A thin ball bearing, 25 mm bore and 4 mm wide, must be forced oval and turned by a servo motor's 8 mm shaft with a 3 mm key: that is this part's job in a 100:1 reducer, 2,000 a year. The bearing has 0.02 mm of play in a flexible gear and must push that gear's wall out by 0.125 mm at two opposite places; 0.015 mm less or 0.005 mm more is allowed. The inner ring is 0.9 mm thick, and the ball cage begins at 27.9 mm diameter. The part goes in by hand, far end first, and screw heads lie 2.2 mm beyond the bearing. Four M3 holes on a 17 mm circle are wanted for fixing and pulling. The workshop grinds round surfaces only. Output torque peaks at 35 N m.

To push the wall out by 0.125 mm and take up half of the 0.02 mm play, the oval rises 0.135 mm. Its long axis is 25.27 mm. The short one is 24.69 mm, which leaves 0.02 mm a side under the ring for retaining compound.

An oval cannot be ground here, so it is milled on a disc turned from C45 bar. The allowed 0.02 mm band on the wave makes that possible. The load is small: 35 N m at the output is 0.35 N m here before losses, which a keyed 8 mm bore takes easily.

A flange at the far end stops the bearing. At 26.4 mm it backs the 0.9 mm inner ring and stays inside the cage. It is 0.6 mm thick, which leaves 1.6 mm to the screw heads. The near end has a 0.2 mm chamfer so the bearing can be sprung on. The M3 threads go right through, so they can be used from both sides.

CAD program (CadQuery, mm):

```python
"""Cup cam."""

import math
import cadquery as cq

EDGE = 0.3  # lead-in on bores, spigots and outer edges
BREAK = 0.2  # on small edges
WAVE = 0.125
WAVE_BORE, WAVE_WIDTH = 25, 4  # flexible bearing 25 x 34
WAVE_PLAY = 0.02  # in the flexspline, and at the short axis on the cam, where retaining compound fills it
CAM_CIRCLE, CAM_HOLES = 17, 4
SHOULDER_D = 26.4
BORE, KEY_WIDTH, KEY_TOP = 8, 3, 5.4
THREAD = 3
FLANGE_BACK = -2.6


def polar(radius, degrees):
    return radius * math.cos(math.radians(degrees)), radius * math.sin(math.radians(degrees))


def circle_of(diameter, count, start=0):
    return [polar(diameter / 2, start + 360 * k / count) for k in range(count)]


def between(count):
    """The start angle of a hole circle that has +X midway between two holes."""
    return 180 / count


CAM_HOLES_AT = circle_of(CAM_CIRCLE, CAM_HOLES, between(CAM_HOLES))


def rise(wave):
    """Of the flexible bearing's oval, which also takes up its play in the flexspline."""
    return wave + WAVE_PLAY / 2


def cam_oval(wave):
    """Half axes. The bearing's ring bears on the ends of the long one; the bond's play lies at the short one."""
    return WAVE_BORE / 2 + rise(wave), WAVE_BORE / 2 - rise(wave) - WAVE_PLAY


half = WAVE_WIDTH / 2
flange = (
    cq.Workplane("XY", origin=(0, 0, FLANGE_BACK))
    .circle(SHOULDER_D / 2)
    .extrude(-half - FLANGE_BACK)
    .edges("<Z")
    .chamfer(BREAK)
)
disc = (
    cq.Workplane("XY")
    .ellipse(*cam_oval(WAVE))
    .extrude(half, both=True)
    .union(flange)
    .edges(">Z")
    .chamfer(BREAK)
)
for side in ("<Z", ">Z"):
    disc = (
        disc.faces(side)
        .workplane(origin=(0, 0, 0))
        .cskHole(BORE, BORE + 2 * EDGE, 90)
        .faces(side)
        .workplane(origin=(0, 0, 0))
        .pushPoints(CAM_HOLES_AT)
        .cskHole(THREAD, THREAD + 2 * BREAK, 90)
    )
keyway = cq.Workplane("XY").box(
    KEY_TOP, KEY_WIDTH, -2 * FLANGE_BACK, centered=(False, True, True)
)

result = disc.cut(keyway)
```
